Design the fixed member of a greased ball slide, 45 mm high, for a rack shelf: 40,000 a year, no welding, with dimensions from its front end, back face and mid-height. M5 screws through 2 mm brackets enter the back at mid-height, at 27, 65, 120, 230, 262, 363, 407 and 458 mm; two rows of 4 mm balls run 6 mm off the back and 19.3 mm above and below the middle, and the next member passes 3.9 mm off the back near mid-height. It must support a 12 mm buffer in each row from 17.7 mm, block two latch barbs at 249 mm that come down to 1.7 mm off the back and reach 10.5 mm from the middle when spread but pass at 8.2 mm when drawn in, and carry a rubber bumper at 500 mm that takes 260 N, while the shelf hangs 128 N on it 340 mm ahead of the ball row's centre.

One section runs the whole length, so the member is roll formed from 1.2 mm S355 strip and zinc plated. Its flanges have grooves of 2.02 mm radius for the 4 mm balls.

With no welding, every stop is a tongue slit in the flat strip and bent up later. Two near the front back the buffers. Two dogs at 249 mm begin 8.8 mm from the middle: spread barbs overlap them by 1.7 mm, and drawn-in barbs pass with 0.6 mm to spare. The dogs rise 3.4 mm off the back, under the next member.

The rear end folds into a tab 32 mm wide for the bumper. It starts to yield at 355 × 32 × 1.2² / 6 = 2.7 N·m; I estimate that about 370 N brings it there, still to be tested. Eight 6.4 mm holes take self-clinching nuts, since 1.2 mm of sheet is too thin for an M5 thread. The web also has a 12 × 3 mm slot at 196 mm.

The part in FreeCAD (millimetres):

```python
"""Outer member."""

from math import cos, pi, radians, sin, tan
import FreeCAD as App
import Part
from FreeCAD import Vector

SLIDE_L, SLIDE_H = 500, 45
MEMBER_T, ROLL_R = 1.2, 1
TRAVEL = 458  # three quarters of the tray
RACE_R = 2.02
FLANK = 25
OUTER_BALL_X = 6
OUTER_GROOVE_W = 5
OUTER_LIP_X = 10.5
WEB_SLOT_Y, WEB_SLOT_L, WEB_SLOT_W = 196, 12, 3
FRONT_SCREWS, REAR_SCREWS = (27, 65, 120), (230, 262, 407, 458)
SPARE_NUTS = (363,)  # with screws moved, two at least hold each bracket at any depth
BRACKET_NUT_HOLE = 6.4
SLIT = 1.2
REAR_TAB = (32, 11.4)  # on the outer member, carries the bumper
OUTER_STOP_Y, OUTER_STOP = 15.5, (6, 2.8)  # carries the buffer
OUTER_STOP_X = 6.5
DOG_Z, DOG = 10.4, (3.2, 2.8)  # two on the outer member, for the middle latch
LATCH_TIP = (475.3, 7.8)
LATCH_PLAY = 2.5
STAGE = TRAVEL / 2
BRACKET_NUTS = FRONT_SCREWS + REAR_SCREWS + SPARE_NUTS
SLOPE = tan(radians(FLANK))
APEX = (RACE_R + MEMBER_T / 2) / cos(radians(FLANK))
BEND = ROLL_R + MEMBER_T / 2
OUTER_WEB_X = MEMBER_T / 2
END = ROLL_R + MEMBER_T  # what a folded end takes of a member's length
OUTER_BALL_Z = SLIDE_H / 2 - MEMBER_T - RACE_R
OUTER_FLANGE_Z = OUTER_BALL_Z + APEX - OUTER_GROOVE_W / 2 * SLOPE
DOG_Y = LATCH_TIP[0] - STAGE + LATCH_PLAY
DIAGONAL = cos(pi / 4)

AHEAD = Vector(0, -1, 0)
BEHIND = Vector(0, 1, 0)
TO_TRAY = Vector(1, 0, 0)


def outline(*pieces):
    """A face bounded by corners (one point) and arcs (three points), joined by lines."""
    edges = []
    last = pieces[-1][-1]
    for piece in pieces:
        edges.append(Part.makeLine(last, piece[0]))
        if len(piece) == 3:
            edges.append(Part.Arc(*piece).toShape())
        last = piece[-1]
    return Part.Face(Part.Wire(edges))


def groove(bend_r, roof_r):
    """The three arcs of the ball groove, three points each, on one skin of the sheet."""
    s, c = sin(radians(FLANK)), cos(radians(FLANK))
    half = radians(FLANK / 2)
    bend_x = OUTER_BALL_X - OUTER_GROOVE_W / 2 - BEND * tan(half)
    bend_z = OUTER_FLANGE_Z + BEND
    rising = [Vector(bend_x, 0, bend_z - bend_r),
              Vector(bend_x + bend_r * sin(half), 0, bend_z - bend_r * cos(half)),
              Vector(bend_x + bend_r * s, 0, bend_z - bend_r * c),
              Vector(OUTER_BALL_X - roof_r * s, 0, OUTER_BALL_Z + roof_r * c)]
    roof = [Vector(OUTER_BALL_X, 0, OUTER_BALL_Z + roof_r)]
    return rising + roof + [Vector(2 * OUTER_BALL_X - p.x, 0, p.z) for p in reversed(rising)]


def side(root, lay, rise):
    """The plane a tab is bent in: x the way it lay, y the way it is turned up."""
    return App.Placement(root, App.Rotation(lay, rise, lay.cross(rise), "XYZ"))


def upright(plane, size):
    """A tongue of the sheet, turned up."""
    width, height = size
    z = -width / 2
    tongue = outline(
        [Vector(-SLIT, -MEMBER_T / 2, z)],
        [Vector(0, -MEMBER_T / 2, z),
         Vector(END * DIAGONAL, BEND - END * DIAGONAL, z),
         Vector(END, BEND, z)],
        [Vector(END, height, z)],
        [Vector(ROLL_R, height, z)],
        [Vector(ROLL_R, BEND, z),
         Vector(ROLL_R * DIAGONAL, BEND - ROLL_R * DIAGONAL, z),
         Vector(0, MEMBER_T / 2, z)],
        [Vector(-SLIT, MEMBER_T / 2, z)],
    ).extrude(Vector(0, 0, width))
    tongue.Placement = plane
    return tongue


def window(plane, size):
    """What the tongue and the slit round it leave open in the sheet."""
    width, height = size
    long = BEND * pi / 2 + height - BEND + SLIT
    opening = Part.makeBox(long, 2 * END, width + 2 * SLIT, Vector(0, -END, -width / 2 - SLIT))
    opening.Placement = plane
    return opening


# upper half of the rolled section
top = groove(ROLL_R, RACE_R + MEMBER_T)
under = groove(END, RACE_R)[::-1]
corner_z = OUTER_FLANGE_Z - BEND
member = outline(
    [Vector(0, 0, 0)],
    [Vector(0, 0, corner_z),
     Vector(END - END * DIAGONAL, 0, corner_z + END * DIAGONAL),
     Vector(END, 0, OUTER_FLANGE_Z + MEMBER_T / 2)],
    top[0:3],
    top[3:6],
    top[6:9],
    [Vector(OUTER_LIP_X, 0, OUTER_FLANGE_Z + MEMBER_T / 2)],
    [Vector(OUTER_LIP_X, 0, OUTER_FLANGE_Z - MEMBER_T / 2)],
    under[0:3],
    under[3:6],
    under[6:9],
    [Vector(END, 0, OUTER_FLANGE_Z - MEMBER_T / 2),
     Vector(END - ROLL_R * DIAGONAL, 0, corner_z + ROLL_R * DIAGONAL),
     Vector(MEMBER_T, 0, corner_z)],
    [Vector(MEMBER_T, 0, 0)],
).extrude(Vector(0, SLIDE_L - END, 0))

# buffer stop and latch dog, then the other half
stop_side = side(Vector(OUTER_STOP_X, OUTER_STOP_Y, OUTER_FLANGE_Z), BEHIND, Vector(0, 0, -1))
dog_side = side(Vector(OUTER_WEB_X, DOG_Y + END, DOG_Z), AHEAD, TO_TRAY)
for plane, size in ((stop_side, OUTER_STOP), (dog_side, DOG)):
    member = member.cut(window(plane, size)).fuse(upright(plane, size))
member = member.fuse(member.mirror(Vector(0, 0, 0), Vector(0, 0, 1))).removeSplitter()

# rear tab
member = member.fuse(upright(side(Vector(OUTER_WEB_X, SLIDE_L - END, 0), BEHIND, TO_TRAY), REAR_TAB))

# slot and bracket nut holes in the web
web_holes = [
    Part.makeCylinder(BRACKET_NUT_HOLE / 2, MEMBER_T, Vector(0, y, 0), TO_TRAY)
    for y in BRACKET_NUTS
]
slot_r = WEB_SLOT_W / 2
slot_end = WEB_SLOT_L / 2 - slot_r
web_slot = outline(
    [Vector(0, WEB_SLOT_Y + slot_end, -slot_r),
     Vector(0, WEB_SLOT_Y + WEB_SLOT_L / 2, 0),
     Vector(0, WEB_SLOT_Y + slot_end, slot_r)],
    [Vector(0, WEB_SLOT_Y - slot_end, slot_r),
     Vector(0, WEB_SLOT_Y - WEB_SLOT_L / 2, 0),
     Vector(0, WEB_SLOT_Y - slot_end, -slot_r)],
).extrude(Vector(MEMBER_T, 0, 0))

result = member.cut(web_holes + [web_slot]).removeSplitter()
Part.show(result)
```
